A cross brace keeps a drone's landing legs from spreading, and this part fixes one end of it to a leg of 28 mm tube. From the leg's axis, the brace, a tube 18 mm outside and 15.6 inside, starts at 24 mm; an M4 screw comes through the leg from the far side, square to it, and its tip reaches 20.6 mm, while the brace's axis swings 14° from the screw, away from the drone's middle, and rises 11° from square to the leg. In a hard landing the brace pulls with about 320 N, away from the leg; the part lives outdoors, must come off the leg with one hand tool, and 200 a year are needed.

The screw and the brace point in different directions and the face is hollow, so I print the part from PA12 powder rather than machine it.

A plug, 15.2 mm across, reaches 16 mm into the brace. It is bonded, and 320 N over that surface is only 0.4 MPa. Between tube and leg the body widens from 19 to about 21.5 mm, so the pull spreads out toward the cradle.

The cradle has the leg's own 14 mm radius, and the screw draws it tight. The screw bites in a threaded metal insert, for which there is a 5 mm blind hole in a 10 mm boss that points along the screw and not along the brace.

Left whole, the cradle's rims would run out to feather edges against the leg. I cut them off square, 9.5 mm from the leg's axis, and on one side 6 mm from the screw's line.

The model, in build123d:

```python
"""Right brace end."""

import math
from functools import cache
from build123d import *

def sin(angle):
    return math.sin(math.radians(angle))


def cos(angle):
    return math.cos(math.radians(angle))


INSERT_LENGTH = 6
LEG_LEAN, LEG_BEARING, LEG_D = 20, 34, 28
BRACE_WALL = 1.2
PRINT_PLAY = 0.4
BRACE_D = 18
BRACE_ANGLE = 14
BRACE_END = 24
BRACE_HORNS = (9.5, 6)  # the cradle of the brace's end stops short of a feather edge on both sides
LEG_UP = Vector(-sin(LEG_LEAN) * sin(LEG_BEARING), sin(LEG_LEAN) * cos(LEG_BEARING), cos(LEG_LEAN))
RISING = (Align.CENTER, Align.CENTER, Align.MIN)
X = Vector(1, 0, 0)


def point(place, *xyz):
    return (place * Pos(*xyz)).position


def way(place, direction):
    return point(place, *direction) - place.position


def facing(at, direction):
    """A place whose z looks along direction."""
    return Plane(at, z_dir=direction).location


def leg_plane(side):
    """A leg (side 1: right, -1: left), from where the screw crosses its axis: z up the leg, x outward toward the screw's head."""
    up = Vector(side * LEG_UP.X, LEG_UP.Y, LEG_UP.Z)
    return Plane((0, 0, 0), x_dir=X * side - up * LEG_UP.X, z_dir=up)


BRACE_TILT = Rot(-math.degrees(math.atan2(LEG_UP.Y, LEG_UP.Z)), 0, 0)
BRACE_WAY = Vector(-cos(BRACE_ANGLE), -sin(BRACE_ANGLE), 0)  # from the right leg into the brace


@cache
def make_right_brace_end():
    """Bonded in the brace; it cradles the leg, and a screw through the leg draws it tight."""
    leg, along = leg_plane(1), Plane((0, 0, 0), z_dir=way(BRACE_TILT, BRACE_WAY))
    with BuildPart() as p:
        with Locations(along.offset(8)):
            Cone(BRACE_D / 2 + 2.5, BRACE_D / 2 + 0.5, BRACE_END - 8, align=RISING)
            Cylinder((BRACE_D - PRINT_PLAY) / 2 - BRACE_WALL, BRACE_END + 8, align=RISING)
        with Locations(facing(-leg.x_dir * 10, -leg.x_dir)):
            Cylinder(5, 12.5, align=RISING)
        with Locations(facing(-leg.x_dir * 10, -leg.x_dir)):
            Cylinder(2.5, LEG_D / 2 - 10 + INSERT_LENGTH + 1.8, align=RISING, mode=Mode.SUBTRACT)
        with Locations(leg):
            Cylinder(LEG_D / 2, 60, mode=Mode.SUBTRACT)
        split(bisect_by=Plane(-leg.x_dir * BRACE_HORNS[0], z_dir=-leg.x_dir))
        split(bisect_by=Plane(leg.y_dir * BRACE_HORNS[1], z_dir=-leg.y_dir))
    return p.part


result = make_right_brace_end()
```
